- Closes a servo motor's rear end, carries its rear bearing and brake, and keeps its encoder, which rides on the shaft, from turning. Datum: the frame's rear face, positive to the rear.
- Frame: 176 mm square, bore 165 mm, four M8 on a 182 mm circle, 30° from the centre planes. At each corner a key must pass to a bolt at 100 mm radius.
- Bearing: in a steel liner, 66.13 mm outside, from −14 to +5 mm; 1,827 N radial.
- Brake magnet: 148 mm across, bore 75 mm, back face at +5 mm, four M6 on a 132 mm circle at 45°.
- Shaft 20 mm, with a seal 20 × 30 × 4 mm.
- Encoder strap: two M3 at 36.55 mm radius, 5° and 185°, seated at +15 mm.
- Encoder cover: bore 86 mm, four M4 on a 106 mm circle at 45°.
- Brake connector: centred 61.5 mm out at 0°, four M3, 18.3 mm apart in a square.
- IP65, with bonded sealing washers under the brake, cover and connector screws; 12,000 a year.

So many seats on one wall suit a die casting in A380, with 1.5° of draft and 0.5 mm left on the machined faces.

To save length, the bearing's boss reaches 14 mm forward into the magnet's bore. It is 74.88 mm outside, so it also centres the magnet, and has 4.4 mm of wall round the 66 mm liner seat. Register and liner seat are turned in one chucking. Once pressed in, the liner is bored true to the register, which keeps the bearing true to the frame. The register is 164.96 mm, 5.5 mm long, with a groove for an O-ring.

The magnet sits on a milled floor with 6 mm of wall behind it. The rear pad at 11 mm is one flat face for cover, connector and screw heads. A ring 4 mm high and 85.8 mm across centres the cover, and two bosses joined to it take the strap's M3 threads. A 15 mm hole lets the brake's leads straight into the connector.

The outline follows the frame's square, with its corners cut back for the key.

CAD program (FreeCAD, mm):

```python
"""Rear bracket."""

import FreeCAD as App
import Part
from FreeCAD import Vector
from math import cos, radians, sin, tan

EDGE = 0.5                                      # lead-in chamfer
STOCK = 0.5
DRAFT = 1.5
FIT = 0.04
MILLED_FIT = 0.12
PITCH = {3: 0.5, 4: 0.7, 5: 0.8, 6: 1, 8: 1.25}
TAP_DRILL = {3: 2.5, 4: 3.3, 5: 4.2, 6: 5, 8: 6.8}
CLEAR = {3: 3.4, 4: 4.5, 5: 5.5, 6: 6.6, 8: 9}
DRILL_POINT = 140
FLANGE = 176
CORNER_D = 230
TIE_PCD = 182
TIE_ANGLE = 30
REGISTER_L, REGISTER_WALL = 5.5, 3.2
GROOVE_W = 2.7
GROOVE_DEPTH = 1.5
REAR_LINER_D = 66
DUST_SEAL = (20, 30, 4)
LUG = 57.5
LUG_R = 4
VALLEY = 67
VALLEY_R = 8
REAR_T, REAR_PAD, REAR_PAD_D, TIE_BOSS_D = 9, 11, 152, 17
REAR_FLOOR, REAR_BOSS_L = 5, 14
PILOT_OUT, PILOT_IN, PILOT_H = 86, 79, 4        # ring that centres the cover
ANCHOR_D, ANCHOR_DEPTH = 7.5, 7                 # two bosses in it hold the encoder's tether
BRAKE_PLUG = dict(flange=25.4, holes=18.3, hole=3.2, t=2.5, d=15.9, high=14.3, rear=15, deep=5, pin=1.6, rings=((2, 2, 90),))
BRAKE_PLUG_Y, BRAKE_LEAD_HOLE = 61.5, 15        # on the rear bracket, so that the brake is wired and tried on the bench
COVER_PCD = 106
STATOR_D = 165
BRAKE_D = 148
BRAKE_PCD = 132
YOKE_BORE = 75
TETHER_TURN = 45
ARM_Y = 28
ARM_ENDS = (7.5, 23.5)


def polar(radius, angle):
    return radius * cos(radians(angle)), radius * sin(radians(angle))


def circle_of(diameter, count, first=0):
    return [polar(diameter / 2, first + k * 360 / count) for k in range(count)]


def square_of(spacing):
    return [(sx * spacing / 2, sy * spacing / 2) for sx, sy in ((1, 1), (-1, 1), (-1, -1), (1, -1))]


def chamfered(points):
    """Corners (r, z) or (r, z, chamfer) as plain corners."""
    plain = []
    for k, (r, z, *size) in enumerate(points):
        if not size:
            plain.append((r, z))
            continue
        for other in (points[k - 1], points[(k + 1) % len(points)]):
            way = Vector(other[0] - r, other[1] - z, 0).normalize() * size[0]
            plain.append((r + way.x, z + way.y))
    return plain


def rounded_wire(corners):
    """Closed wire round corners (point, radius); radius 0 leaves a corner sharp."""
    bends = []
    for k, (p, radius) in enumerate(corners):
        if not radius:
            bends.append((p, None, p))
            continue
        a = (corners[k - 1][0] - p).normalize()
        b = (corners[(k + 1) % len(corners)][0] - p).normalize()
        half = a.getAngle(b) / 2
        length = radius / tan(half)
        middle = p + (a + b).normalize() * (radius / sin(half) - radius)
        bends.append((p + a * length, middle, p + b * length))
    edges = []
    for k, (start, middle, end) in enumerate(bends):
        if middle is not None:
            edges.append(Part.Arc(start, middle, end).toShape())
        edges.append(Part.LineSegment(end, bends[(k + 1) % len(bends)][0]).toShape())
    return Part.Wire(edges)


def turned(points, rounded=(), radius=1):
    """Turned shape from its half section; rounded lists the corners that take a radius."""
    round_corners = [tuple(points[k][:2]) for k in rounded]
    corners = [(Vector(r, 0, z), radius if (r, z) in round_corners else 0) for r, z in chamfered(points)]
    return Part.Face(rounded_wire(corners)).revolve(Vector(0, 0, 0), Vector(0, 0, 1), 360)


def point_of(d):
    return d / 2 / tan(radians(DRILL_POINT / 2))


def drill_depth(d, depth):
    return depth + 3 * PITCH[d]


def tapped(d, depth):
    """A blind tapped hole, down from z = 0."""
    core, deep = TAP_DRILL[d], drill_depth(d, depth)
    return turned([(0, 0), (d / 2, 0), (d / 2, -depth), (core / 2, -depth), (core / 2, -deep), (0, -deep - point_of(core))])


def register(bore, root, way):
    """From its root to its end: a register for that bore, with the O-ring's groove."""
    r, land = (bore - FIT) / 2, (REGISTER_L - GROOVE_W) / 2
    floor = bore / 2 - GROOVE_DEPTH
    return [(r, root), (r, root + way * land), (floor, root + way * land), (floor, root + way * (land + GROOVE_W)),
            (r, root + way * (land + GROOVE_W)), (r, root + way * REGISTER_L, EDGE)]


TIES = circle_of(TIE_PCD, 4, TIE_ANGLE)
COVER_SCREWS = circle_of(COVER_PCD, 4, 45)
YOKE_SCREWS = circle_of(BRAKE_PCD, 4, 45)
EYES = [tuple(App.Rotation(Vector(0, 0, 1), TETHER_TURN + 90 * k).multVec(Vector(ARM_ENDS[k % 2], ARM_Y, 0)))[:2] for k in range(4)]
ANCHORS = EYES[1::2]
FAR = CORNER_D / 2 + 5                          # a radius outside every piece


def body_outline(z, inset=0):
    """The square with relieved corners that frame and rear bracket share, at height z and drawn in by inset."""
    half, lug, valley = FLANGE / 2 - inset, LUG - inset, VALLEY - inset * tan(radians(22.5))
    corner = [(half, lug, LUG_R - inset), (valley, lug, VALLEY_R + inset), (lug, valley, VALLEY_R + inset), (lug, half, LUG_R - inset)]
    return rounded_wire([(Vector(x * c - y * s, x * s + y * c, z), radius)
                         for c, s in ((1, 0), (0, 1), (-1, 0), (0, -1)) for x, y, radius in corner])


REAR_REGISTER = register(STATOR_D, 0, -1)
REAR_BOSS_R = (YOKE_BORE - MILLED_FIT) / 2
REAR_DISH_R = STATOR_D / 2 - REGISTER_WALL - 1.5
REAR_SEAT = [(REAR_LINER_D / 2, -REAR_BOSS_L, EDGE), (REAR_LINER_D / 2, REAR_FLOOR), (DUST_SEAL[0] / 2 + 2, REAR_FLOOR)]
REAR_SEAL_BORE = [(DUST_SEAL[0] / 2 + 2, REAR_PAD - DUST_SEAL[2]), (DUST_SEAL[1] / 2, REAR_PAD - DUST_SEAL[2]), (DUST_SEAL[1] / 2, REAR_PAD, EDGE),
                  (DUST_SEAL[1] / 2 + 2, REAR_PAD), (DUST_SEAL[1] / 2 + 2, REAR_PAD + PILOT_H)]
REAR_PILOT = [((PILOT_OUT - 0.2) / 2, REAR_PAD + PILOT_H, EDGE), ((PILOT_OUT - 0.2) / 2, REAR_PAD), (FAR, REAR_PAD)]


def rear_casting():
    pad, end, tip, floor = REAR_PAD + STOCK, -REGISTER_L - STOCK, -REAR_BOSS_L - STOCK, REAR_FLOOR - STOCK
    ring, seat, hole, seal = pad + PILOT_H, REAR_LINER_D / 2 - STOCK, DUST_SEAL[0] / 2 + 2 - STOCK, DUST_SEAL[1] / 2 - STOCK
    inset = (REAR_T + STOCK) * tan(radians(DRAFT))
    body = Part.makeLoft([body_outline(-STOCK), body_outline(REAR_T, inset)], True, True)
    ties = [Part.makeCone(TIE_BOSS_D / 2, TIE_BOSS_D / 2 - 0.2, pad - REAR_T, Vector(x, y, REAR_T)) for x, y in TIES]
    # register, pad and pilot ring
    rings = turned([(0, end), (STATOR_D / 2 + STOCK, end), (STATOR_D / 2 + STOCK + 0.3, -STOCK), (REAR_PAD_D / 2 + 1, -STOCK), (REAR_PAD_D / 2 + 1, REAR_T),
                    (REAR_PAD_D / 2, pad), (PILOT_OUT / 2 + STOCK + 0.2, pad), (PILOT_OUT / 2 + STOCK, ring), (PILOT_IN / 2 + 0.3, ring),
                    (PILOT_IN / 2, REAR_PAD), (0, REAR_PAD)])
    anchors = [Part.makeCone(ANCHOR_D / 2 + 0.3, ANCHOR_D / 2, ring - REAR_PAD, Vector(x, y, REAR_PAD)) for x, y in ANCHORS]
    casting = body.fuse(rings).removeSplitter().multiFuse(ties + anchors).removeSplitter()
    # dish for the brake, round the bearing boss
    casting = casting.cut(turned([(0, end), (REAR_DISH_R + 0.6, end), (REAR_DISH_R, floor), (0, floor)], (2,), 0.8))
    casting = casting.fuse(turned([(seat, tip), (REAR_BOSS_R + STOCK, tip), (REAR_BOSS_R + STOCK + 0.6, floor), (seat - 0.6, floor)])).removeSplitter()
    return casting.cut(turned([(0, floor), (hole - 0.2, floor), (hole, REAR_PAD - DUST_SEAL[2] + STOCK), (seal - 0.3, REAR_PAD - DUST_SEAL[2] + STOCK),
                               (seal, pad), (0, pad)]))


YOKE_SEAT_R = BRAKE_D / 2 + 2
BRAKE_PLUG_SCREWS = [(BRAKE_PLUG_Y + x, y) for x, y in square_of(BRAKE_PLUG["holes"])]

part = rear_casting().common(
    turned([(FAR, 0), *REAR_REGISTER, (YOKE_SEAT_R, -REGISTER_L), (YOKE_SEAT_R, REAR_FLOOR), (REAR_BOSS_R, REAR_FLOOR),
            (REAR_BOSS_R, -REAR_BOSS_L, EDGE), *REAR_SEAT, *REAR_SEAL_BORE, *REAR_PILOT])).removeSplitter()
holes = []
for places, d in ((TIES, CLEAR[8]), (YOKE_SCREWS, CLEAR[6]), (COVER_SCREWS, 4), (BRAKE_PLUG_SCREWS, 3), ([(BRAKE_PLUG_Y, 0)], BRAKE_LEAD_HOLE)):
    holes += [Part.makeCylinder(d / 2, 60, Vector(x, y, -30)) for x, y in places]
holes += [tapped(3, ANCHOR_DEPTH).translated(Vector(x, y, REAR_PAD + PILOT_H)) for x, y in ANCHORS]

result = part.cut(holes).removeSplitter()
Part.show(result)
```
